A boat's petrol tank is filled through a hose from the deck. This part joins that hose to the tank's lid.

- The lid is 4.76 mm aluminium plate with a 31.75 mm hole; the neck stands upright on it and must be fuel-tight.
- The hose has a 38 mm bore and is held by two clips. It must not creep off when the boat slams.
- The tank is tested at 0.2 bar.
- Above the lid there are about 145 mm before the hose bends away.
- Petrol inside, salt-laden air outside.
- 24 a year.

It has to weld to an aluminium lid, so it is aluminium too: 6061-T6 tube, turned and parted off. At 24 a year, turning a bead costs less than a tool to roll one.

The outside is 38.1 mm, a snug fit in the hose. The bore is 31.75 mm, the same as the lid's hole, so fuel meets no step, and the 3.2 mm wall is thick enough to weld.

Near the top a bead rises to 40.5 mm, which the clips cannot easily be dragged over. The end tapers to 37 mm to start the hose. Below the bead, 98 mm of plain tube has room for both clips and keeps the hose's end clear of the weld. Total length is 110 mm.

The part in CadQuery (millimetres):

```python
"""Filler neck. The bead keeps the hose on."""

import cadquery as cq

NECK_D = 38.1
NECK_L = 110
NECK_BORE, BEAD_D, BEAD_Z, NECK_TIP_D = 31.75, 40.5, (98, 101.5, 104), 37


def turned(*profile):
    """A solid of revolution about Z, through (radius, z)."""
    return cq.Workplane("XZ").polyline(profile).close().revolve(360, (0, 0), (0, 1))


outside = [(NECK_D, 0), *zip((NECK_D, BEAD_D, BEAD_D), BEAD_Z), (NECK_TIP_D, NECK_L)]

result = turned((NECK_BORE / 2, 0), *[(d / 2, z) for d, z in outside], (NECK_BORE / 2, NECK_L))
```
